Hands are changed on our robot's tool flange, and each must come back to the same centre. Flange and hand plate both have a round recess of 80, facing each other: 8 deep in the flange, 6 deep in the plate. Behind the flange's recess is a bore of 63.

Design what goes between them. The two faces must close fully on each other, because six M10 screws clamp them and friction carries the load. A separate dowel sets the angle. Centring within about 0.1 mm is enough.

The fitter offers up a hand of some 55 kg from below, so it should find its way in without jamming, and knocks must not dent it. One for each robot, 150 a year.

A loose ring that sits half in each recess centres the hand and leaves both recesses simple.

The recesses are 14 deep together. I make the ring 13.8 high, so the faces always meet first and the ring carries no clamping force. Outside it is 79.9: the play of 0.1 in each recess lets the centres differ by 0.1 at most, and a hand that comes up a little askew still slips on. At 55 kg it comes up on a lift table, not in the fitter's arms. Chamfers of 1 on every edge help it find the hole.

The bore is 60. That leaves a wall of 10, stiff enough for knocks.

C45 steel resists dents better than aluminium. It is turned and parted off the bar, then blackened, which adds no thickness that would spoil the fit.

The part in build123d (millimetres):

```python
"""Centring ring."""

import math
from collections import namedtuple
from build123d import *

Turned = namedtuple("Turned", "outside inside edge leads", defaults=((), 0.5, ()))
LARGE_FIT = 0.1
SEAL_LEAD_ANGLE, SEAL_LEADS = 20, {50: 3.6, 75: 4.3, 90: 4.7}  # DIN 3760: the cone on a seal's land, and what it takes off the diameter
FLANGE_RECESS = (80, 8)
RING_DEEP, RING_BORE = 6, 60  # the depth of the hand plate's recess, and the ring's bore


def seal_lead(d):
    """How far the cone on a seal's land goes in, and along."""
    inward = SEAL_LEADS[round(d)] / 2
    return inward, inward / math.tan(math.radians(SEAL_LEAD_ANGLE))


def steps_outline(steps, edge, bore=False, leads=()):
    """The points (r, z) along a row of steps, upward, with a chamfer or a seal's cone on each edge that stands out."""
    way, points = -1 if bore else 1, []
    for k, (d, low, high) in enumerate(steps):
        r = d / 2
        for z, onward, j in ((low, 1, k - 1), (high, -1, k + 1)):
            if d and (way * (r - steps[j][0] / 2) if 0 <= j < len(steps) else math.inf) > edge:
                inward, along = seal_lead(d) if z in leads else (edge, edge)
                points += [(r - way * inward, z), (r, z + onward * along)][::onward]
            else:
                points.append((r, z))
    return points


def lathe_section(piece):
    low, high = piece.outside[0][1], piece.outside[-1][2]
    inner = steps_outline(piece.inside or [(0, low, high)], piece.edge, bore=True)
    return Face(Wire.make_polygon([(r, 0, z) for r, z in steps_outline(piece.outside, piece.edge, leads=piece.leads) + inner[::-1]]))


RING_H = RING_DEEP + FLANGE_RECESS[1] - 0.2
CENTRING_RING = Turned([(FLANGE_RECESS[0] - LARGE_FIT, 0, RING_H)], [(RING_BORE, 0, RING_H)], 1)
piece = CENTRING_RING

with BuildPart() as part:
    revolve(lathe_section(piece))

result = part.part
```
